This panel closes the left side of a wafer rinser's stand and supports the front of its deck and shelf. 200 a year.

Datum: inner face, at the panel's foot, level with the front of the posts.

- M4 threads in the frame: 75 and 435 mm up, at 12.5 and 417.5 mm back; 752.5 mm up, at 100 and 330 mm back. The frame ends 430 mm back.
- Deck (12 mm thick, underside 753 mm up) and shelf (6 mm, 614 mm up) each have a tongue 3 mm deep, from 17 to 123 mm ahead.
- A 12 x 12 mm door sill lies at the foot, 80 to 92 mm ahead, and reaches 3 mm into the panel.
- The front door's face is 155 mm ahead. Below 275 mm it slopes back to 76 mm at the foot. The panel hides the door's edge.
- Base rails reach 10 mm out under the foot.
- Allow 150 N down on the deck's end.
- Splashes of deionised water; wiped clean.

Deck and shelf project well ahead of the posts, so this panel has to hold their front ends as well as close the side. I rout it from 12 mm polypropylene sheet, which water does not harm and which can be welded to its plastic neighbours with hot air.

Three housings, 3 mm deep, take deck, shelf and sill and leave 9 mm of sheet behind them. They locate the parts for welding and carry them: 150 N on a tongue 98 mm long at its tip is 150 / (98 × 3) = 0.5 MPa. Each is 0.2 mm wider than its part. The sill's housing is 14.5 mm high, so the cutter's 2.5 mm corner radii lie above the 12 mm sill.

The front edge follows the door's bend and stands 18 to 20 mm ahead of it. The foot rests on the base rails, so the six M4 screws only hold the panel against the frame. Their holes are 4.5 mm. Holes and housings are all cut from the inner face in one set-up.

The model, in CadQuery:

```python
"""Left side panel."""

import cadquery as cq

DEPTH = 430
STAND_H = 25
TUBE = 25
CASTOR_H = 100
BASE_TOP = CASTOR_H + STAND_H
STAND_TOP = 714
THICK, THIN = 12, 6  # polypropylene sheet
POST_Y = (TUBE / 2, DEPTH - TUBE / 2)
SHELF_Z = STAND_TOP + TUBE
DECK_TOP = 890
DECK_Z = DECK_TOP - THICK
SIDE_FRONT, SIDE_TOP, SIDE_KNEE, SIDE_FOOT, SIDE_R = -173, 903, 399, -96, 12
SIDE_SCREW_Z, SIDE_SCREW_Y = (200, 560), (100, 330)
HOUSED, HOUSING_R, TONGUE_Y = 3, 2.5, (-125, -15)  # deck, shelf and door sill are let into the sides
SILL_FRONT = -92

SIDE_SCREWS = [(y, z) for y in POST_Y for z in SIDE_SCREW_Z] + [(y, DECK_TOP - TUBE / 2) for y in SIDE_SCREW_Y]
HOUSINGS = [*[(TONGUE_Y[1] - TONGUE_Y[0] + 2 * HOUSING_R, t + 0.2, (sum(TONGUE_Y) / 2, z + t / 2 - BASE_TOP)) for z, t in ((DECK_Z, THICK), (SHELF_Z, THIN))],
            (THICK + 0.2, 2 * (THICK + HOUSING_R), (SILL_FRONT + THICK / 2, 0))]


def make_left_side_panel():
    """Origin at the foot of the front post, on its inner face."""
    top, knee = SIDE_TOP - BASE_TOP, SIDE_KNEE - BASE_TOP
    side = (
        cq.Workplane("YZ")
        .polyline([(SIDE_FOOT, 0), (DEPTH, 0), (DEPTH, top), (SIDE_FRONT, top), (SIDE_FRONT, knee)])
        .close()
        .extrude(-THICK)
        .edges("|X").edges(">Z")
        .fillet(SIDE_R)
    )
    screws = (
        cq.Workplane("YZ")
        .pushPoints([(y, z - BASE_TOP) for y, z in SIDE_SCREWS])
        .circle(4.5 / 2)
        .extrude(-THICK)
    )
    side = side.cut(screws)
    for width, height, middle in HOUSINGS:
        housing = (
            cq.Workplane("YZ")
            .center(*middle)
            .rect(width, height)
            .extrude(-HOUSED)
            .edges("|X")
            .fillet(HOUSING_R)
        )
        side = side.cut(housing)
    return side


result = make_left_side_panel()
```
